A small servomotor drives one axis of a robot's wrist through a 9 mm wide HTD 5M belt to an equal pulley of 32 teeth, 100 mm away, which has a rim only on the side away from the motor. With the motor's mounting face as datum, its 11 mm shaft, ground about 0.009 mm over size, is 23 mm long, with a 4 mm key from 9 to 21 mm, and the belt's middle must run at 22 mm. The pulley is fitted to the motor first and goes with it through a slot 60 mm wide, and through the 57 mm hole of the motor's nut plate, which lies 10 to 16 mm from the face, into the belt case, where the belt already hangs; another pulley stands at 33.5 mm. It transmits 0.9 N m, 2.2 N m at peak, at up to 5,000 rpm with frequent reversals, and 600 are needed a year.

The belt runs almost at the shaft's end, so almost half of the toothed part overhangs. A 21 mm hub therefore reaches back toward the motor, to 5.5 mm from its face, and gives 17.5 mm of grip on the shaft.

The ratio is 1:1, so there are 32 grooves, on an outside diameter of 49.8 mm. One rim of 54.8 mm on the motor's side still passes the 60 mm slot and the nut plate's 57 mm hole, in whose mouth it turns with 1.1 mm to spare all round. The other side is open, so that the hanging belt slips on; the far pulley's rim holds it from that side. The toothed width with its rim is 13 mm for a 9 mm belt.

A broached keyway takes the torque. At peak the key carries 2.2 / 0.0055 = 400 N, about 33 MPa on its straight flank. The bore, 11 H7, is a transition fit on the shaft: warmed to 100 °C it grows by 0.02 mm and slides on. An M4 set screw in the hub stops it creeping.

Aluminium 7075-T6 keeps the inertia low for fast reversals and is strong enough for the teeth. The blank is turned and the grooves are milled.

The model, in CadQuery:

```python
"""A5 motor pulley. The origin is at the belt's middle, and z looks toward the motor, whose mounting face is at z = 22."""

import math
import cadquery as cq

LEAD = 0.3
SHAFT, KEY = 11, 4
KEY_DEPTH = 1.8  # DIN 6885: depth in hub

BELT_PITCH = 5
REAR_TEETH = 32
PULLEY_WIDTH = 13
PULLEY_RIM = 1.25
EDGE, RIM = PULLEY_WIDTH / 2, PULLEY_WIDTH / 2 - PULLEY_RIM
GROOVE_DEPTH, GROOVE_ROOT, GROOVE_TIP, PULLEY_LEAD = 2.1, 1.6, 0.5, 1.5  # ISO 13050 H5M: depth, root and tip radius; the chamfer that leads a belt on

REAR_D = round(BELT_PITCH * REAR_TEETH / math.pi - 1.14, 1)
HUB_D, HUB_END, HUB_SCREW_Z = 21, 16.5, 12  # on a wrist motor's shaft a hub slides on, and an M4 set screw holds it
SCREW_D, SCREW_DEPTH = 4, 5.5

# The turned blank, as an outline of (radius, z)
r, flange, hub, bore = REAR_D / 2, REAR_D / 2 + 2.5, HUB_D / 2, SHAFT / 2
wheel = (
    cq.Workplane("XZ")
    .polyline([
        (r - PULLEY_LEAD, -EDGE), (r, -EDGE + PULLEY_LEAD), (r, RIM),
        (flange - LEAD, RIM), (flange, RIM + LEAD), (flange, EDGE - LEAD), (flange - LEAD, EDGE),
        (hub, EDGE), (hub, HUB_END - LEAD), (hub - LEAD, HUB_END),
        (bore + LEAD, HUB_END), (bore, HUB_END - LEAD), (bore, -EDGE + LEAD), (bore + LEAD, -EDGE),
    ])
    .close()
    .revolve(360, (0, 0), (0, 1))
)

# Of the groove on +x: the centres of its root's arc and of the tip's arc on +y, which touches both that and the rim
root_r, tip_r = r - GROOVE_DEPTH + GROOVE_ROOT, r - GROOVE_TIP
angle = math.acos((root_r ** 2 + tip_r ** 2 - (GROOVE_ROOT + GROOVE_TIP) ** 2) / (2 * root_r * tip_r))
root = cq.Vector(root_r, 0, 0)
tip = cq.Vector(tip_r * math.cos(angle), tip_r * math.sin(angle), 0)
inward, outward = (root - tip).normalized(), tip.normalized()
flank, rim = tip + inward * GROOVE_TIP, tip + outward * GROOVE_TIP
middle = tip + (inward + outward).normalized() * GROOVE_TIP

groove = (
    cq.Workplane("XY", origin=(0, 0, -EDGE))
    .moveTo(flank.x, flank.y)
    .threePointArc((middle.x, middle.y), (rim.x, rim.y))
    .lineTo(rim.x + 1, rim.y)
    .lineTo(rim.x + 1, -rim.y)
    .lineTo(rim.x, -rim.y)
    .threePointArc((middle.x, -middle.y), (flank.x, -flank.y))
    .threePointArc((root_r - GROOVE_ROOT, 0), (flank.x, flank.y))
    .close()
    .extrude(RIM + EDGE)
)
grooves = (
    cq.Workplane("XY")
    .polarArray(0, 0, 360, REAR_TEETH)
    .eachpoint(lambda loc: groove.val().moved(loc))
)

keyway = (
    cq.Workplane("XY", origin=(0, 0, -EDGE))
    .box(bore + KEY_DEPTH, KEY, HUB_END + EDGE, centered=(False, True, False))
)

set_screw = (
    cq.Workplane("XZ", origin=(0, hub + 1, HUB_SCREW_Z))
    .circle(SCREW_D / 2)
    .extrude(SCREW_DEPTH + 1)
)

result = wheel.cut(grooves).cut(keyway).cut(set_screw)
```
